Silicone oil at 1 bar and -45 to +45 °C flows into and out of a freeze dryer's shelf through two of these parts, which lie in vacuum and leave through the chamber's back. The datum is the port's axis at the shelf's underside: the port is a 10.2 mm hole in a 3 mm stainless plate with the oil's channel above it, and 16 mm below is the 3 mm thick top of a stand with a slot 14 mm wide. A stainless sleeve, level and 41 mm below the datum, holds the part in a 10.2 mm hole 110 mm to the rear, and a copper or brass tail 7.94 mm across joins it there, its end 121 mm to the rear. Ice on the collector may reach up to 55 mm below the shelf. At two per machine, 600 are needed a year.

The part must carry oil round one corner and join a stainless shelf, a stainless sleeve and a copper or brass tail. Stainless 304 tube welds to the first two, and it carries less heat between shelf and back plate than copper would.

The tube is 10 mm across with a 1 mm wall. Its 8 mm bore takes the 7.94 mm tail with a gap narrow enough for silver brazing, and it runs 129 mm to the rear, so the two overlap by 8 mm. Pressure hardly matters: with vacuum outside, 0.2 x 4 / 1 = 0.8 MPa.

There is one bend, of 20 mm radius, or two diameters, which keeps the wall from wrinkling. It leaves 24 mm straight at the top, so the tube passes square through port and slot. That end is flush with the port plate's upper face and doesn't stand in the channel. The level part's underside is 46 mm below the shelf, 9 mm clear of the ice.

CAD program (CadQuery, mm):

```python
"""Shelf tube. Y runs to the rear and Z up; the port's axis meets the shelf's underside at (0, 376, 456)."""

import cadquery as cq

TUBE_D = 10
TUBE_END = 505
SHELF_Y = 212
SHELF_TOP = 472
SKIN = 3
CORE = 10
SHELF_Z = SHELF_TOP - 2 * SKIN - CORE
CHANNEL_END = 164
SHELF_TUBE_Z = 415
WALL = 1
RADIUS = 20

start_y = SHELF_Y + CHANNEL_END
start_z = SHELF_Z + SKIN

path = (
    cq.Workplane("YZ")
    .moveTo(start_y, start_z)
    .lineTo(start_y, SHELF_TUBE_Z + RADIUS)
    .tangentArcPoint((start_y + RADIUS, SHELF_TUBE_Z), relative=False)
    .lineTo(TUBE_END, SHELF_TUBE_Z)
)

result = (
    cq.Workplane("XY", origin=(0, start_y, start_z))
    .circle(TUBE_D / 2)
    .circle(TUBE_D / 2 - WALL)
    .sweep(path)
)
```
